Fingers in an oven cloth lift a 0.3 kg kettle lid by this part. The lid's top is the datum: a flat 16 mm across in 1 mm copper, with a 5.1 mm hole. Underneath goes a washer 1 mm thick, with a 5.3 mm bore and 10 mm outside. The fixing must not turn loose over years of use, and it will be soldered over below to keep steam in. A handle swings above, and the hand that holds it needs room, so stay under 45 mm tall. The quantity is 1,000 a year.

A cloth grips badly on a small or smooth shape, so the knob is a ball, 21 mm across, on a waist of 8 mm that fingers can close under. It stands 34.5 mm high, well inside the limit. Two 1 mm grooves round the ball's middle add some hold.

It is turned from brass bar in one piece, in a grade ductile enough to peen. The waist runs into the ball on a 10 mm radius that a round tool can reach, and flares to a 15 mm foot that sits within the lid's flat.

Below the foot a 5 mm shank passes lid and washer, and its end is peened to a dome 7.5 mm across and 1.5 mm high. Unlike a screw, it has no thread to work loose. The washer spreads the hammering over the thin copper.

The part in CadQuery (millimetres):

```python
"""Knob."""

from math import sqrt
import cadquery as cq

SHEET = 1  # the lid's copper
BALL_R, BALL_Z, KNOB_H = 10.5, 24.5, 34.5
WAIST_R, WAIST_ARC = 4, 10
FOOT_R, FOOT_H = 7.5, 1
GROOVE_R, GROOVE_PITCH = 0.5, 2.2
SHANK_D = 5
WASHER_T = 1
PEEN_D, PEEN_H = 7.5, 1.5


def dome(radius, base, height):
    """Outline of a round head, from its rim to the axis."""
    ball = (radius**2 + height**2) / (2 * height)
    middle = base + height - ball + ball * sqrt(1 - (radius / 2 / ball) ** 2)
    return (radius / 2, middle), (0, base + height)


def knob_line():
    """Outline of the knob (r, z), from the flat on top down to the foot."""
    top, ball = (sqrt(BALL_R**2 - (KNOB_H - BALL_Z) ** 2), KNOB_H), cq.Vector(0, BALL_Z)
    cove = cq.Vector(WAIST_R + WAIST_ARC, BALL_Z - sqrt((BALL_R + WAIST_ARC) ** 2 - (WAIST_R + WAIST_ARC) ** 2))
    blend = ball + (cove - ball).normalized() * BALL_R
    return (
        cq.Workplane("YZ")
        .moveTo(*top)
        .threePointArc((BALL_R, BALL_Z), (blend.x, blend.y))
        .tangentArcPoint((WAIST_R, cove.y), relative=False)
        .tangentArcPoint((FOOT_R, FOOT_H), relative=False)
        .lineTo(FOOT_R, 0)
    )


under = -SHEET - WASHER_T
knob = (
    knob_line()
    .lineTo(SHANK_D / 2, 0)
    .lineTo(SHANK_D / 2, under)
    .lineTo(PEEN_D / 2, under)
    .threePointArc(*dome(PEEN_D / 2, under, -PEEN_H))
    .lineTo(0, KNOB_H)
    .close()
    .revolve(360, (0, 0, 0), (0, 1, 0))
)
grooves = (
    cq.Workplane("YZ")
    .pushPoints([(BALL_R, BALL_Z - GROOVE_PITCH / 2), (BALL_R, BALL_Z + GROOVE_PITCH / 2)])
    .circle(GROOVE_R)
    .revolve(360, (0, 0, 0), (0, 1, 0))
)

result = knob.cut(grooves)
```
